- Two of these pins hold each removable wing of a cargo aircraft to its body.
- A 15 mm aluminium tongue on the wing sits between two 6 mm steel straps on the body. A shimmed gap of 1.6 mm lies on each side of it, so the straps' outer faces are 30.2 mm apart.
- All bores are reamed to 25 mm H7.
- At 2.5 g the tongue loads each pin with 180 kN across its axis.
- The pin goes in and out by hand, through an opening in the belly. Only spanners fit there.
- It must not work loose in flight, and a mechanic must be able to see that it is locked.
- The pins stand in damp, salty air. 96 are needed a year.

The pin works in double shear, but bending decides the steel. Each strap takes 90 kN at about 8.4 mm from the tongue's load: 90,000 × 8.4 / 1,523 mm³ = about 495 MPa. Quenched and tempered 42CrMo4 yields near 750 MPa at this size. Shear is only 184 MPa.

The shank is 24.94 mm, which slides in by hand and leaves little play. It is 29.8 mm long, 0.4 mm less than the straps' outer width, so the nut clamps the fork and not the shank's shoulder.

An M20 thread follows, for a castle nut on a 4 mm washer. A 4 mm cross hole takes a split pin, a lock that can be seen. The hole's centre is 53.2 mm from the head's underside. It lies in the middle of the nut's 6 mm deep slots, with 1 mm to spare on each side. With a hole 1 mm further in, level with the floor of the slots, a fork that is welded only about 0.3 mm too wide lifts the nut over it, and the split pin no longer goes in.

The head is 36 mm across and 6 mm thick. Two flats 30 mm apart let a spanner hold it. The pin is turned in one piece, then milled and cross-drilled. Zinc plating protects it from salt.

The part in build123d (millimetres):

```python
"""Main pin."""

from build123d import *

BOND = 0.1  # room for epoxy beside each shim
SIDES = (1, -1)  # right, left
CASTLE, CASTLE_NUT, SPLIT_PIN, THRUST_WASHER = 20, (30, 16, 22, 4.5), 4, (42, 21, 4)  # on pins and axles, DIN 935: across, hexagon's height, height, slot
FRONT_SPAR_T = 15
REAR_SPAR_T = 8
FRONT = 0
TONGUES = ((FRONT_SPAR_T, 3015, 75), (REAR_SPAR_T, 2860, 30))  # thickness, y of the outer end, half height of the lug
ROOT_PINS = ((25, (45, 145)), (16, (120,)))  # diameter; places along the lug, on its neutral axis
PIN_PLAY = 0.06
PIN_FLATS = (30, 19)
SHIM = 1.5
FORK_PLAY = SHIM + BOND  # on each side of spar and tongue: room for the plate's thickness, the straps' bends and the welds' shrinkage
STRAP_T = 6


def both(*stations):
    return [hand * s for s in stations for hand in SIDES]


def bored(blank, holes, pointed=0):
    """holes: (mouth, direction, diameter, depth). Those of the size pointed show the drill's point."""
    with BuildPart() as part:
        add(blank)
        for mouth, way, d, depth in holes:
            with Locations(Plane(mouth, z_dir=way)):
                Cylinder(d / 2, depth, align=STANDING, mode=Mode.SUBTRACT)
                if d == pointed:
                    with Locations((0, 0, depth)):
                        Cone(d / 2, 0.2, 0.3 * d - 0.12, align=STANDING, mode=Mode.SUBTRACT)
    return part.part


STANDING = (Align.CENTER, Align.CENTER, Align.MIN)


class Round:
    """A piece turned about Z. From start, outside and bore are steps (diameter, up to z); a pair of diameters is a taper."""

    def __init__(self, start, outside, bore=(), chamfer=0.5):
        self.start, self.end, self.outside, self.bore, self.chamfer = start, outside[-1][1], outside, bore, chamfer

    def line(self, inside=False):
        """Points (radius, z) along the outside or the bore, with its edges broken."""
        rows, way, z0, points = self.bore if inside else self.outside, -1 if inside else 1, self.start, []
        radii = [[d / 2 for d in (d if isinstance(d, tuple) else (d, d))] for d, _ in rows]
        for k, ((r0, r1), (_, z1)) in enumerate(zip(radii, rows)):
            c = self.chamfer
            first, last = k == 0 or way * (r0 - radii[k - 1][1]) > c, k == len(rows) - 1 or way * (r1 - radii[k + 1][0]) > c
            points += [(r0 - way * c, z0), (r0, z0 + c)] if c and first else [(r0, z0)]
            points += [(r1, z1 - c), (r1 - way * c, z1)] if c and last else [(r1, z1)]
            z0 = z1
        return list(dict.fromkeys(points)) or [(0, self.start), (0, self.end)]

    def part(self):
        with BuildPart() as part:
            with BuildSketch(Plane.XZ):
                Polygon(*self.line(), *self.line(True)[::-1], align=None)
            revolve(axis=Axis.Z)
        return part.part


def strap_seat(spar):
    """From a spar's middle to a strap's inner face."""
    return TONGUES[spar][0] / 2 + FORK_PLAY * (spar == FRONT)


PIN_GRIPS = (2 * (strap_seat(FRONT) + STRAP_T), REAR_SPAR_T + STRAP_T)
MAIN_PIN = Round(-6, [(36, 0), (ROOT_PINS[FRONT][0] - PIN_PLAY, PIN_GRIPS[FRONT] - 0.4), (CASTLE, 60)])


def split_pin_holes(seat):
    """Across the thread, in the middle of the slots of a castle nut whose washer lies on the seat."""
    return [((0, -CASTLE / 2 - 1, seat + THRUST_WASHER[2] + (CASTLE_NUT[1] + CASTLE_NUT[2]) / 2), (0, 1, 0), SPLIT_PIN, CASTLE + 2)]


blank = MAIN_PIN
across = PIN_FLATS[FRONT]
holes = split_pin_holes(PIN_GRIPS[FRONT])

with BuildPart() as part:
    add(blank.part())
    with Locations(*[(x, 0, blank.start) for x in both(across / 2 + 5)]):
        Box(10, across, 30, mode=Mode.SUBTRACT)

result = bored(part.part, holes)
```
